- The operator watches a mould through this window in a sliding steel safety gate.
- Datum: the lower corner of the opening at its square end.
- Opening: 772 mm long and 492 mm high in 2 mm sheet. At the far end both corners are cut off by 70 mm.
- The part is held on the inner face of the sheet and must stay put if struck from inside.
- Room on that face: steel bars run along the gate 119 mm below the opening and 87 mm above it. Fixed posts pass about 49 mm behind the sheet.
- Hazards: flying bits of plastic, hot splashes, oil mist, daily wiping.
- Two gates per machine, 3,000 panes a year.

A guard window has to take a blow without shattering, so polycarbonate is chosen over acrylic or glass. The sheet is 5 mm thick and is cut to outline on a router; there is no tool to pay for and nothing to form.

The pane follows the opening's shape and overlaps it by 18 mm along the straight sides and about 25 mm at the cut corners. That makes it 808 x 528 mm and gives a continuous band for glazing adhesive. A blow from inside presses it against the steel rather than out of the frame. There are no holes, because drilled holes are where polycarbonate starts to crack.

It stays well clear of the bars above and below, and at 5 mm deep it is far from the posts. Corners have a 10 mm radius. The outline is symmetrical, so one pane fits either gate.

The model, in CadQuery:

```python
"""Gate pane.

x runs along the gate and y upward; the heights called z below are drawn along y.
The datum, the opening's lower corner at its square end, lies at x = 100, y = 950. z = 0 is the middle of the pane's thickness.
"""

import cadquery as cq

GATE_WINDOW = dict(x=(100, 872), z=(950, 1442), bevel=70, lap=18, t=5)


def gate_window(lap):
    (x0, x1), (z0, z1), b = GATE_WINDOW["x"], GATE_WINDOW["z"], GATE_WINDOW["bevel"]
    x0, x1, z0, z1 = x0 - lap, x1 + lap, z0 - lap, z1 + lap
    return [(x0, z0), (x1 - b, z0), (x1, z0 + b), (x1, z1 - b), (x1 - b, z1), (x0, z1)]


pane = (
    cq.Workplane("XY")
    .polyline(gate_window(GATE_WINDOW["lap"]))
    .close()
    .extrude(GATE_WINDOW["t"] / 2, both=True)
    .edges("|Z")
    .fillet(10)
)

result = pane
```
